When a battery snaps into its holder on a forearm band, current of up to 5 A has to pass from a flat stud to a soldered wire. Each battery has two studs, 2.9 mm in diameter and 10 mm apart. They reach 0.6 mm into a pocket 1.6 mm deep, so a stud ends 1 mm above the pocket's floor. On that floor, 14.5 mm from the stud's centre, stands a peg 1.5 mm in diameter and 1 mm high for locating the contact. About 1 N of contact force is wanted, through many battery changes and some sweat. The yearly need is 800.

A cantilever spring fits a pocket this shallow, and phosphor bronze both springs and solders. The strip is laser-cut from 0.3 mm sheet, bent once and gilded against sweat.

The 6 mm foot lies flat on the floor, is bonded over the peg through a 1.6 mm hole, and takes the wire at its end. From there a 12 mm arm rises at 6.5 degrees, so its free end stands about 1.65 mm above the floor. The stud pushes it down by 0.65 mm.

The hole is 0.1 mm wider than the peg. A hole of the peg's own 1.5 mm leaves no play for the adhesive, and a peg that comes out slightly thick won't enter it.

At 4 mm wide that gives 3 x 110,000 x 0.009 x 0.65 / 12³, or 1.1 N. The stress at the bend is 1.1 x 12 / 0.06, about 220 MPa, against some 400 for hard strip, so the leaf springs back each time. Two leaves side by side keep 6 mm between them.

The part in build123d (millimetres):

```python
"""Contact leaf."""

import math
from build123d import *

CUT = Mode.SUBTRACT
LEAF_T = 0.3
LEAF_W = 4
LEAF_FOOT = 6
LEAF_ARM = 12
LEAF_RISE = 6.5
PEG_D = 1.5


def polar(r, degrees):
    return r * math.cos(math.radians(degrees)), r * math.sin(math.radians(degrees))


def barrel(d, start, end, mode=Mode.ADD, at=Location()):
    """A round boss, or with CUT a hole, between two points."""
    way = Vector(end) - Vector(start)
    add(at * Solid.make_cylinder(d / 2, way.length, Plane(start, z_dir=way)), mode=mode)


def prism(face, axis, a, b, mode=Mode.ADD, at=Location()):
    """Extrudes a sketch from a to b along x (sketch in y, z), y (in x, z) or z (in x, y)."""
    plane, way = {"x": (Plane.YZ, (1, 0, 0)), "y": (Plane.XZ, (0, 1, 0)), "z": (Plane.XY, (0, 0, 1))}[axis]
    for f in face.faces():
        add(at * Solid.extrude(Pos(Vector(way) * a) * (plane * f), Vector(way) * (b - a)), mode=mode)


def folded_strip(t, runs):
    """The side of a strip that starts at the origin along +u, its underside on v = 0. Runs are lengths, or (angle, inner radius) for a bend."""
    at, heading, sides = Vector(0, t / 2), 0, ([], [])
    across = lambda degrees: Vector(polar(1, degrees + 90))
    for run in runs:
        if isinstance(run, tuple):
            angle, r = run[0], math.copysign(run[1] + t / 2, run[0])
            spots = [(at + (across(heading) - across(h)) * r, h) for h in (heading, heading + angle / 2, heading + angle)]
        else:
            spots = [(at, heading), (at + Vector(polar(run, heading)), heading)]
        for side, s in zip(sides, (-1, 1)):
            points = [p + across(h) * (s * t / 2) for p, h in spots]
            side.append(Edge.make_line(*points) if len(points) == 2 else Edge.make_three_point_arc(*points))
        at, heading = spots[-1]
    return Face(Wire([*sides[0], *sides[1], Edge.make_line(sides[0][0] @ 0, sides[1][0] @ 0), Edge.make_line(sides[0][-1] @ 1, sides[1][-1] @ 1)]))


LEAF_RUNS = [LEAF_FOOT, (LEAF_RISE, 1), LEAF_ARM]

with BuildPart() as piece:
    prism(folded_strip(LEAF_T, LEAF_RUNS), "y", -LEAF_W / 2, LEAF_W / 2)
    barrel(PEG_D + 0.1, (LEAF_FOOT - 2.5, 0, 0), (LEAF_FOOT - 2.5, 0, 1), CUT)  # with play for the adhesive

result = piece.part
```
